- Job: carry one rotor arm's bending moment from the arm's socket into the floor and rim of a drone's soft nylon hull.
- Datum: hull axis at the belly's outside; (radius, height) in the arm's upright plane.
- Load: 82 N upward at radius 800.
- Socket: tube of 50.8, its axis rising 4.5° from (0, 46). Its inner end lies 234 along that axis, with slots 2.2 wide and 31.4 long, top and bottom. A bulkhead starts at 262, and a connector reaches back through it to 256.
- Floor plate: height 2.5 to 4.5, radius 153, with an edge slot 2.2 wide reaching in to 133.
- Rim ring: height 122 to 123.5, slot 8.3 x 2.3 centred on radius 156.5.
- Hull's untooled inside, roughly: (185, 5), (196, 14), (211, 18), (226, 25), (236, 32); above, (236, 93), (226, 99), (211, 105), (196, 108), (186, 116). The hull's top wall, height 119.5 to 122, reaches in to radius 162.
- Above height 29, keep outside radius 149.
- On two of the six, a 6 mm lead crosses at (190, 41).
- 1,200 a year.

All the load lies in one plane, so a flat plate does the job. I cut it by laser from 2 mm 6061-T6, which enters the 2.2 slots with 0.1 a side for adhesive.

The outer end is a tongue that reaches radius 256. It lies 21 deep in the socket's slots and stops 1 short of the connector. The toe stands on the belly from radius 135, in the floor plate's slot. An 8 mm tab passes through the rim ring, with chamfered corners to find its slot.

If the shell takes nothing, ring and floor each take 82 × 644 / 119 = 444 N. On the tab's edge that is 444 / (2 × 1.5) = 148 MPa, about half of yield. The toe pulls outward, and the floor plate's slot is open that way, so only adhesive holds it there: 18 long, 2 high and on two sides, it bears 444 / (18 × 2 × 2) = 6.2 MPa in shear. A structural epoxy on roughened, clean faces holds over twice that.

The outline stays about 1.2 inside the hull's wall, because that surface varies; thickened epoxy fills the gap. Three windows leave struts between socket, floor and rim. The lowest lets the lead cross. Their corners have 2 mm radii.

The model, in CadQuery:

```python
"""Arm rib. Stands in an arm's plane. Its tongue lies in the slots of the arm's socket, and it takes the arm's moment to the floor plate and the rim ring."""

import cadquery as cq

HULL_WALL = 2.5
HULL_H = 122
RIM_RING_T = 1.5
RIM_Z = HULL_H + RIM_RING_T
PLATE_T = 2
FLOOR_TOP = HULL_WALL + PLATE_T
RIB_GAP = 1.2  # every rib ends this far from the untooled inside of the hull, and is filleted to it with thickened epoxy
RIB_HEAD, RIB_IN, TAB_TOP = HULL_H - HULL_WALL - RIB_GAP, 152.5, RIM_Z + 1.5  # a tab stands through the rim ring at any height within 1.5
ARM_RIB_T, ARM_RIB_TOE, ARM_RIB_TAB = 2, 135, 8
ARM_RIB = ((175, HULL_WALL), (184, 6.5), (195, 15), (210, 19.5), (225, 26), (235, 33.5), (242, 40), (256, 41.5), (252, 89.5), (240, 89.5), (235, 91.5), (225, 98), (210, 103.5), (195, 107), (185, 114.5), (177, RIB_HEAD))  # out from the axis, height
ARM_RIB_WINDOWS = (((163, 14), (180, 16), (208, 29), (226, 43), (163, 54)), ((161, 63), (227, 52), (161, 103)), ((172, 107), (238, 54), (238, 79), (208, 95)))
POST_H = 25
RING_Z = FLOOR_TOP + POST_H
DECK_Z = RING_Z + PLATE_T


def rib_window(points):
    return cq.Workplane("XY").polyline(points).close().extrude(ARM_RIB_T).edges("|Z").fillet(2)


tab = [(RIB_IN + ARM_RIB_TAB, RIB_HEAD), (RIB_IN + ARM_RIB_TAB, TAB_TOP - 1), (RIB_IN + ARM_RIB_TAB - 1, TAB_TOP), (RIB_IN + 1, TAB_TOP), (RIB_IN, TAB_TOP - 1)]
rib = (
    cq.Workplane("XY")
    .polyline([*ARM_RIB, *tab, (RIB_IN, DECK_Z), (ARM_RIB_TOE, 9), (ARM_RIB_TOE, HULL_WALL)])
    .close()
    .extrude(ARM_RIB_T)
)
for points in ARM_RIB_WINDOWS:
    rib = rib.cut(rib_window(points))

result = rib
```
